Design the painted lower body of an egg-shaped indoor robot. Datum: floor, middle of the body's width, 347 mm behind its front at z 242; z up, front toward −y, cargo door on −x.

- Styled surface, given: 660 × 725 mm at z 242, underside at z 50; visible upper edge at z 229.5.
- It carries a waist band 2 mm thick, reaching down to z 224.5, outer face 3 mm under the skin.
- It hangs from a steel plate with its underside at z 62 and M5 threads at (±42, −194), (±66, 236) and (0, 110).
- Drive wheels with their arms fill x ±57 to ±187, y −172 to −1, and drop 7 mm in a dip.
- Castors sweep circles of radius 95 about (±156, 98).
- Three 32 mm skids pass through at (0, −230) and (±95, 255); a dock block of 88 × 32 at (0, 266).
- Door opening: y −209 to 212, down to z 144.
- A battery (x ±43, z 91 to 194) leaves through the back; a hand must reach fuses beside it.
- A 3 mm cover shuts that way out, on four M4 screws at x ±159, z 115 and 185, in threaded inserts 5 mm across.
- Two 16 mm sensors at x ±200, z 170, on the back.
- 500 a year.

The bowl narrows downward all round, so it draws cleanly from a mould. At this volume an aluminium tool for ABS pays, gated in the middle of the floor. The wall is 4.2 mm.

The floor openings taper by their draft. The wheel wells, about 138 × 230 mm, leave 6 mm in front of the tyre and 4 outboard of the hub cap; the castor wells leave about 3 mm round the swept circle.

Five pads rise from the floor to the steel plate, so the screws clamp a solid seat. Cups from below sink their heads, each on a washer 15 mm across and 1 mm thick, as a bare M5 head would hardly span the hole. The holes taper to 7.3 mm at the plate, which leaves an M5 screw 1.1 mm each way for lining up with the upper body.

A window of about 300 × 118 mm in the back passes the battery, with room beside it for a hand. Its walls run along y, and one slide makes it. The rim is rebated to hold the band behind a lip of about 2.6 mm. Sensor and cover-screw holes are drilled square to the skin.

The model, in CadQuery:

```python
"""Lower shell."""

from math import comb, copysign, cos, hypot, radians, sin, tan
import cadquery as cq

HEIGHT, WAIST_Z, BELLY_Z = 750, 242, 50
WALL = 4.2
FULLNESS = 2.8  # of every level section: 2 would be an ellipse
WAIST = (330, -347, 378)  # half width, front, back
DOME = [(WAIST_Z, *WAIST), (389, *WAIST), (484, 259, -270, 331), (648, 257, -238, 328), (718, 248, -153, 318),
        (749, 138, -27, 263), (HEIGHT, 8, 100, 116)]
BOWL = [(WAIST_Z, *WAIST), (156, *WAIST), (87, 309, -319, 367), (53, 278, -271, 323), (BELLY_Z, 193, -215, 243)]
BAND_H = 25
BAND_SUNK = 3
BAND_LAP = 5
RIM_DOWN = WAIST_Z - BAND_H / 2
DOOR_TOP = [(-209, WAIST_Z), (-201, 325), (-178, 410), (-142, 500), (-119, 540), (-90, 565), (-45, 579), (20, 587), (90, 593),
            (150, 596), (183, 586), (198, 555), (204, 480), (208, 360), (212, WAIST_Z)]
DOOR_BOTTOM = [DOOR_TOP[-1], (203, 203), (172, 168), (110, 149), (30, 144), (-50, 144), (-120, 148), (-165, 158), (-194, 183),
               (-206, 215), DOOR_TOP[0]]
SERVICE_W = 300
SERVICE_H = 118
SERVICE_Z = 145
SERVICE_SCREWS = [(x * 159, z) for x in (-1, 1) for z in (115, 185)]
INSERT_D = 5
TRACK, REAR_TRACK, DRIVE_Y, REAR_Y, TRAIL = 284, 312, -96, 118, 20
SWIVEL_Y = REAR_Y - TRAIL
SWEEP_R = TRAIL + 78
SKIDS = [(0, -230), (-95, 255), (95, 255)]
SKID_D = 32
PLATE_Z = 62
SHELL_SCREWS = [(-42, -194), (42, -194), (-66, 236), (66, 236), (0, 110)]
DOCK_Y = 266
DOCK_W = 88
DOCK_L = 32
SONAR_X, SONAR_Z, SONAR_D = 200, 170, 16


def bezier(rows, t):
    n = len(rows) - 1
    return [sum(comb(n, k) * t**k * (1 - t) ** (n - k) * row[i] for k, row in enumerate(rows)) for i in range(4)]


def level(rows, t, depth):
    """(z, half width, front, back) of the surface that lies depth under the skin."""
    z, *edges = bezier(rows, t)
    dz, *slopes = bezier([[b - a for a, b in zip(p, q)] for p, q in zip(rows, rows[1:])], t)
    normals = [(abs(dz) / hypot(dz, s), abs(s) / hypot(dz, s)) for s in slopes]
    sink = sum(up for _, up in normals) / 3
    return z - copysign(sink, dz) * depth, *(e - way * depth * (1 - sink * up) / out for e, way, (out, up) in zip(edges, (1, -1, 1), normals))


def rim_point(row, bearing):
    z, half, front, back = row
    c, s = cos(radians(bearing)), sin(radians(bearing))
    r = (abs(c) ** FULLNESS + abs(s) ** FULLNESS) ** (-1 / FULLNESS)
    return cq.Vector(half * r * c, (front + back) / 2 + (back - front) / 2 * r * s, z)


def loop(points):
    """A closed smooth curve."""
    parameters = [float(k) for k in range(len(points) + 1)]
    return cq.Wire.assembleEdges([cq.Edge.makeSpline(points, periodic=True, parameters=parameters)])


def section(row):
    return loop([rim_point(row, 45 + k * 7.5) for k in range(48)])


def waist_row(inset, z):
    return z, *level(DOME, 0, inset)[1:]


def egg(depth=0):
    """The body as one solid, depth under its skin."""
    rows = [level(BOWL, k / 10, depth) for k in range(10, 0, -1)] + [level(DOME, k / 24, depth) for k in range(25)]
    return cq.Workplane(obj=cq.Solid.makeLoft([section(row) for row in rows]))


def levels():
    return [level(BOWL, k / 100, 0) for k in range(100, 0, -1)] + [level(DOME, k / 240, 0) for k in range(241)]


def row_at(z):
    rows = levels()
    k = min(max(sum(row[0] < z for row in rows), 1), len(rows) - 1)
    share = (z - rows[k - 1][0]) / (rows[k][0] - rows[k - 1][0])
    return [a + (b - a) * share for a, b in zip(rows[k - 1], rows[k])]


def swell(x, y, z):
    """Under 1 inside the egg, over 1 outside."""
    _, half, front, back = row_at(z)
    return abs(x / half) ** FULLNESS + abs((2 * y - front - back) / (back - front)) ** FULLNESS


def skin_normal(x, y, z):
    return cq.Vector(
        swell(x + 2, y, z) - swell(x - 2, y, z),
        swell(x, y + 2, z) - swell(x, y - 2, z),
        swell(x, y, z + 2) - swell(x, y, z - 2),
    ).normalized()


def slab(z0, z1):
    return cq.Workplane(origin=(0, 0, z0)).box(1000, 1000, z1 - z0, centered=(True, True, False))


def drafted(wires):
    return cq.Solid.makeLoft(wires, ruled=True)


def cone(x, y, z, d, height, draft=1):
    """A pin or boss that stands at the point, and narrows upward by the draft."""
    return cq.Solid.makeCone(d / 2, d / 2 - height * tan(radians(draft)), height, cq.Vector(x, y, z), cq.Vector(0, 0, 1))


def rounded_prism(plane, r, sections):
    """Drafted between rounded rectangles, each given as (width, height, distance from the plane)."""
    outlines = [
        cq.Sketch().rect(w, h).vertices().fillet(r).reset().moved(cq.Location(cq.Vector(0, 0, z)))
        for w, h, z in sections
    ]
    return cq.Workplane(plane).placeSketch(*outlines).loft(ruled=True).val()


def door_outline(inset, x):
    edges = []
    for points, way in ((DOOR_TOP, 1), (DOOR_BOTTOM, -1)):
        curve = cq.Edge.makeSpline(
            [cq.Vector(x, y, z) for y, z in points],
            tangents=[cq.Vector(0, 0.03 * way, way), cq.Vector(0, 0.03 * way, -way)],
            scale=False,
        )
        spots = [k / 40 for k in range(41)]
        moved = [curve.positionAt(s) + curve.tangentAt(s).cross(cq.Vector(1, 0, 0)) * inset for s in spots]
        moved[0].z = moved[-1].z = WAIST_Z
        edges.append(cq.Edge.makeSpline(moved, tangents=[curve.tangentAt(0), curve.tangentAt(1)], scale=False))
    return cq.Wire.assembleEdges(edges)


def door_prism(inset):
    """The door's outline drawn through the flank, narrowing inward by the draft."""
    return drafted([door_outline(inset - 0.8, -350), door_outline(inset + 1.6, -200)])


def band_seat():
    """The rebate in the shell's rim, which the band is taped into."""
    lip = WAIST_Z - (BAND_H / 2 + BAND_LAP)
    mouth, floor = 0.3, 0.1
    return drafted([section(waist_row(BAND_SUNK - mouth, WAIST_Z - 10)), section(waist_row(BAND_SUNK - floor, lip))])


def service_prism():
    """The window low on the back. Its walls run along y, with draft."""
    plane = cq.Plane((0, WAIST[2] - 40, SERVICE_Z), (1, 0, 0), (0, 1, 0))
    return rounded_prism(plane, 15, [(SERVICE_W + y / 30, SERVICE_H + y / 30, y) for y in (-80, 130)])


def back_planes(points):
    """On the skin of the back at (x, z), looking out."""
    planes = []
    for x, z in points:
        _, half, front, back = row_at(z)
        y = (front + back) / 2 + (back - front) / 2 * (1 - abs(x / half) ** FULLNESS) ** (1 / FULLNESS)
        planes.append(cq.Plane(origin=(x, y, z), normal=skin_normal(x, y, z)))
    return planes


def floor_openings():
    """Wheel wells, the skids' holes and the slot of the dock contacts, narrowing upward by the draft."""
    tools = []
    for side in (-1, 1):
        x = side * TRACK / 2
        tools.append(cone(side * REAR_TRACK / 2, SWIVEL_Y, 40, 2 * SWEEP_R + 1, 50))
        well = cq.Plane((x - side * 20, DRIVE_Y + 34, 0))
        tools.append(rounded_prism(well, 14, [(138 + g, 230 + g, z) for g, z in ((1, 40), (-1, 90))]))
    tools += [cone(x, y, 45, SKID_D + 5, 25) for x, y in SKIDS]
    dock = cq.Plane((0, DOCK_Y + 1, 0))
    return [*tools, rounded_prism(dock, 4, [(DOCK_W + g, DOCK_L + g + 2, z) for g, z in ((5, 45), (4, 70))])]


def sonar_planes():
    return back_planes([(side * SONAR_X, SONAR_Z) for side in (-1, 1)])


def lower_room():
    """The hollow of the lower shell, which the pads under the bottom plate stand in."""
    pads = [cone(x, y, BELLY_Z + 2, 28, PLATE_Z - BELLY_Z - 2, 5) for x, y in SHELL_SCREWS]
    return (
        egg(WALL)
        .cut(slab(WAIST_Z, 800))
        .cut(cq.Workplane().newObject(pads))
        .union(cq.Workplane(obj=band_seat()))
    )


def screw_cups():
    """Their wide holes let the lower shell follow the upper one; the screws clamp plastic, and are tightened to 1 N m."""
    cups = [cone(x, y, BELLY_Z - 1, 20, PLATE_Z - WALL - BELLY_Z + 1, 5) for x, y in SHELL_SCREWS]
    return cups + [cone(x, y, BELLY_Z, 7.7, 16) for x, y in SHELL_SCREWS]


def make_lower_shell():
    shell = (
        egg()
        .cut(slab(RIM_DOWN, 800))
        .cut(lower_room())
        .cut(cq.Workplane().newObject([door_prism(0), service_prism(), *floor_openings()]))
        .cut(cq.Workplane().newObject(screw_cups()))
    )
    for plane in sonar_planes():
        shell = shell.cut(cq.Workplane(plane).workplane(offset=-8).circle(SONAR_D / 2).extrude(12))
    for plane in back_planes(SERVICE_SCREWS):
        shell = shell.cut(cq.Workplane(plane).workplane(offset=-6).circle(INSERT_D / 2).extrude(8))
    return shell


result = make_lower_shell()
```
